Three of these tie together the two main rails of a trailed vineyard sprayer. The rails are 160 mm deep and their inner faces are 420 mm apart; take the middle of their level tops as datum. The floor under a 1,000 l tank lies on the rails and on these pieces, so each may carry 3.3 kN spread along its length. Underneath hang two hose clamps, each 60 mm thick, centred 138 mm either side of the middle and held by M8 bolts 52 mm either side of its own centre. The clamps should not hang below the rails. Copper spray and wash water reach everything, and 120 are needed a year.

The load hardly matters: 3.3 kN over 420 mm gives 173 N m, and a 100x100x8 box with 76,000 mm³ sees 2 MPa. The clamps set the depth. 160 less 60 leaves 100 mm, which brings their undersides level with the rails' lower edges, with only the bolt heads below. The same square section also ties the rails against twisting.

I saw it from S355 tube, 420 mm long, to weld between the rails. The 8 mm wall gives the M8 bolts a full diameter of thread, so the four holes in the bottom are threaded directly, at 20, 124, 296 and 400 mm from one end. No nut has to be held inside a closed box. They are drilled 6.8 mm and tapped only after galvanising, as zinc would clog the threads. The frame will be galvanised after welding, so two 25 mm vents sit in one side wall, centred 25 mm from each end, where zinc and air would otherwise be trapped. With one hole at each end of a 100 mm box, galvanisers ask for about 25 mm; a 12 mm hole has less than a quarter of that area. The vents' edges stay 12.5 mm from the rails, which leaves room for the welds.

The part in CadQuery (millimetres):

```python
"""Cross member, lying along z from one end, with y up. The middle of the rails' tops is at (0, 50, 210)."""

import cadquery as cq

SIDES = {-1: "left", 1: "right"}
VENT = 25
RAIL = (80, 160, 10)
RAIL_X = 250
CROSS = (100, 100, 8)
RUN_X = 138
RUN_BOLT = 52

length = 2 * RAIL_X - RAIL[0]
width, height, wall = CROSS

bore = (
    cq.Workplane("XY")
    .rect(width - 2 * wall, height - 2 * wall)
    .extrude(length)
    .edges("|Z")
    .fillet(wall)
)
vents = (
    cq.Workplane("YZ")
    .pushPoints([(0, z) for z in (25, length - 25)])
    .circle(VENT / 2)
    .extrude(width)
)
bolts = (
    cq.Workplane("XZ")
    .pushPoints([(0, length / 2 + s * RUN_X + k * RUN_BOLT) for s in SIDES for k in SIDES])
    .circle(8 / 2)
    .extrude(height)
)

result = (
    cq.Workplane("XY")
    .rect(width, height)
    .extrude(length)
    .edges("|Z")
    .fillet(2 * wall)
    .cut(bore)
    .cut(vents)
    .cut(bolts)
)
```
